Needed: 200 guide pins a year, one per robot, for the end stop of the upright axis. The pin spans a steel bracket with two cheeks, each 19 mm thick, their inner faces 202 mm apart and their outer faces 240 mm. A greased slider, 70 mm long, runs along it between the cheeks. At assembly the pin is pushed by hand through cheek, slider and cheek. The bracket keeps it from moving endwise, and it must not stand out past the cheeks. All bores will be reamed to the nominal diameter that you choose, but the slider's hub is only 35.5 mm outside and must keep 5 mm of wall. In the worst crash the slider lies against one cheek and is pushed along the pin with 30 kN, 42 mm off the pin's axis. The cheek takes the push itself; the pin takes the tilting. It may not bend permanently.

Tilting decides the diameter. The moment is 30 kN × 42 mm = 1,260 Nm. Over 221 mm between the cheeks' middles it gives 5.7 kN at each. The pin bends most at the slider's inner end, 141 mm from the far cheek's middle: about 805 Nm.

A nominal 25 mm is nearly the most that the hub's wall allows. Ground to 24.9 mm, the pin has a section modulus of 1,516 mm³ and bears 530 MPa. Quenched and tempered 42CrMo4 stands 750 MPa. A 22 mm pin would reach about 780 MPa and stay bent.

The 0.1 mm of play lets the pin pass three bores by hand and the slider run freely. It is a plain cylinder, 240 mm long, flush with both cheeks. Both ends have a chamfer of 1 mm at 45°, turned after sawing: with only 0.05 mm free all round, square ends would catch at the mouth of each bore, and their sharp edges could cut the hand that pushes. Each cheek still holds 18 mm of the full diameter. Bar is sawn to length and ground centreless, which gives a smooth running surface.

The part in OpenSCAD (millimetres):

```openscad
// Stop pin.

$fn = 96;

SPIGOT_PLAY = 0.1;
TRAIL_PIN = 25;
TRAIL_PIN_LEAD = 1;  // chamfer that leads each end into the bores
TRAIL_BRACKET = 240;

module stop_pin() {
    r = (TRAIL_PIN - SPIGOT_PLAY) / 2;
    h = TRAIL_BRACKET / 2;

    rotate_extrude()
        polygon([
            [0, -h],
            [r - TRAIL_PIN_LEAD, -h],
            [r, -h + TRAIL_PIN_LEAD],
            [r, h - TRAIL_PIN_LEAD],
            [r - TRAIL_PIN_LEAD, h],
            [0, h]
        ]);
}

stop_pin();
```
